Where a round cable leaves a motor through a low metal outlet, this part seals the gap and keeps the cable off the metal edge. The outlet is a cap that is screwed down over it, so the part rests on a flat gasket.

- Cable jacket: 7 mm, its middle 4.8 mm above the gasket.
- The outlet's front wall, about 2 to 3 mm thick, has an arched notch 9.6 mm wide at the foot and 9.15 mm high, with sides that lean in by 3 degrees.
- Behind the wall is a pocket 11.8 mm wide, 3.6 mm long and 9.2 mm high.
- A tug on the cable must not draw it out.
- IP55, with oil splashes.
- Each motor has two such outlets: 20,000 parts a year.

Nitrile rubber takes the oil and can be squeezed to seal, and a simple mould that parts at the shoulder forms it. The bush has two sections: a neck in the notch, and a wider flange in the pocket behind.

The neck is 10.1 mm wide and 9.6 mm high, so the notch squeezes it by 0.5 mm across and about 0.45 mm in height as the cap comes down. Its sides lean in like the notch's, and the cap slides over them without cutting. At 4 mm long the neck reaches a little beyond the wall, so the cable bends over rubber.

The flange is 11.8 mm wide and 3 mm long. Its shoulder stands 0.85 mm out on each side and stops the bush from being pulled through.

The bore is 7 mm, the jacket's own size, and the bush is bonded to the jacket. That closes the path along the cable and passes a tug on to the shoulder. The wall round the cable is about 1.3 mm at its thinnest.

The model, in CadQuery:

```python
"""Lead bush. Stands on z = 0 with its shoulder at y = 0. It is bonded to the lead's jacket, and the outlet squeezes it."""

import cadquery as cq

LEAD_D, BUSH_H, BUSH_NECK, BUSH_FLANGE = 7, 9.6, (9.6, 4), (11.8, 3)  # width of the neck's notch and length of the neck; width and length of the flange
BUSH_SQUEEZE = 0.5  # across the neck


def arch(width, height, radius, length):
    """A doorway with draft, standing on z = 0 and extruded from y = 0 towards -y."""
    door = cq.Sketch().trapezoid(width, height, 87).vertices(">Y").fillet(radius)
    return cq.Workplane("XZ", origin=(0, 0, height / 2)).placeSketch(door).extrude(length)


neck = arch(BUSH_NECK[0] + BUSH_SQUEEZE, BUSH_H, 4 + BUSH_SQUEEZE / 2, BUSH_NECK[1])
flange = arch(BUSH_FLANGE[0], BUSH_H, 3, -BUSH_FLANGE[1])
lead = (
    cq.Workplane("XZ", origin=(0, 0, BUSH_H / 2))
    .circle(LEAD_D / 2)
    .extrude(BUSH_NECK[1], both=True)
)

result = neck.union(flange).cut(lead)
```
